A servo reads its own position through a sliding contact that bridges two printed tracks, one carbon and one silver, each 1.2 mm wide and 1.5 mm apart between centres. The contact rides under a plastic slider, whose flat underside, 4.8 mm long and 2.8 wide, passes 0.76 mm above the tracks. A ledge 0.3 mm wide crosses one end of that underside, and a 0.6 mm stud stands 0.6 mm beyond the ledge. The slider moves 9.1 mm at up to 90 mm/s, in both directions, and may rock slightly; the tracks may lie up to 0.08 mm lower than nominal. Contact must hold through a helicopter's vibration without adding noticeable drag. 50,000 a year.

It has to be a spring and a conductor in 0.76 mm of height, so I stamp it from phosphor bronze strip, 0.06 mm thick, and plate it with gold over nickel.

A flat root, 1.2 mm long, lies against the ledge, with a 0.65 mm hole for the stud. From it two leaves slope down at 15° and turn up again at the tips, so they slide both ways. Each is split into two fingers, so one can lift and the other still reads.

The leaves taper from 0.8 mm at the root to 0.6 at the contact, which leaves 0.3 mm to each edge of the track. The shape here is the fitted one; free, the leaves are bent 9° further, or 0.42 mm. With 0.08 mm lost to a low track, each presses with 3 × 110,000 × (0.6 × 0.06³ / 12) / 2.7³ × 0.34 = 0.06 N. Root stress is then about 350 MPa, and 430 on a track at full height, which spring-temper strip bears.

The part in build123d (millimetres):

```python
"""Wiper. Two tapered leaves of two fingers each, on a flat root whose upper face is z = 0."""

from math import cos, radians, sin, tan
from build123d import *

STRIP_T = 0.04
STRIP_PITCH = 1.5
AXIS_H = 2.8
FOOT_L = 4.8
FOOT_BOTTOM = -2
LEDGE_L = 0.3
WIPER_T, WIPER_R, WIPER_ROOT, WIPER_HOLE_D = 0.06, 0.3, 1.2, 0.65
LEAF_W, SLIT_W, SLIT_START, WIPER_CORNER = 0.6, 0.1, 0.8, 0.1
FORK_W, LEAF_TAPER = 0.5, 4  # the gap between the leaves at their root, from where they narrow to the contacts
LEAF_ANGLE = 15
TIP_ANGLE = 45
TIP_L = 0.3
WIPER_W, WIPER_Y = STRIP_PITCH + LEAF_W, -FOOT_L / 2 + LEDGE_L
STUD_Y = WIPER_Y + WIPER_ROOT / 2
WIPER_DROP = AXIS_H + FOOT_BOTTOM - STRIP_T
LEAF_L = (WIPER_DROP - WIPER_T - (2 * WIPER_R + WIPER_T) * (1 - cos(radians(LEAF_ANGLE)))) / sin(radians(LEAF_ANGLE))


def slope(angle):
    return tan(radians(angle))


fork_y, mouth = WIPER_Y + WIPER_ROOT - WIPER_CORNER, FORK_W / 2 + FOOT_L * slope(LEAF_TAPER)
with BuildPart() as wiper:
    with BuildSketch(Plane.YZ):
        with BuildLine():
            root = PolarLine((WIPER_Y, -WIPER_T / 2), WIPER_ROOT, 0)
            knee = JernArc(root @ 1, root % 1, WIPER_R + WIPER_T / 2, -LEAF_ANGLE)
            leaf = PolarLine(knee @ 1, LEAF_L, -LEAF_ANGLE)
            contact = JernArc(leaf @ 1, leaf % 1, WIPER_R + WIPER_T / 2, TIP_ANGLE)
            PolarLine(contact @ 1, TIP_L, TIP_ANGLE - LEAF_ANGLE)
        trace(line_width=WIPER_T)
    extrude(amount=WIPER_W / 2, both=True)
    with BuildSketch() as gaps:
        Polygon((-FORK_W / 2, fork_y), (FORK_W / 2, fork_y), (mouth, fork_y + FOOT_L), (-mouth, fork_y + FOOT_L), align=None)
        fillet(gaps.vertices(), WIPER_CORNER)
        with Locations((0, STUD_Y)):
            Circle(WIPER_HOLE_D / 2)
        with Locations((0, WIPER_Y + WIPER_ROOT + SLIT_START + FOOT_L / 2)):
            with GridLocations(STRIP_PITCH, 0, 2, 1):
                SlotOverall(FOOT_L, SLIT_W, rotation=90)
    extrude(amount=AXIS_H, both=True, mode=Mode.SUBTRACT)

result = wiper.part
```
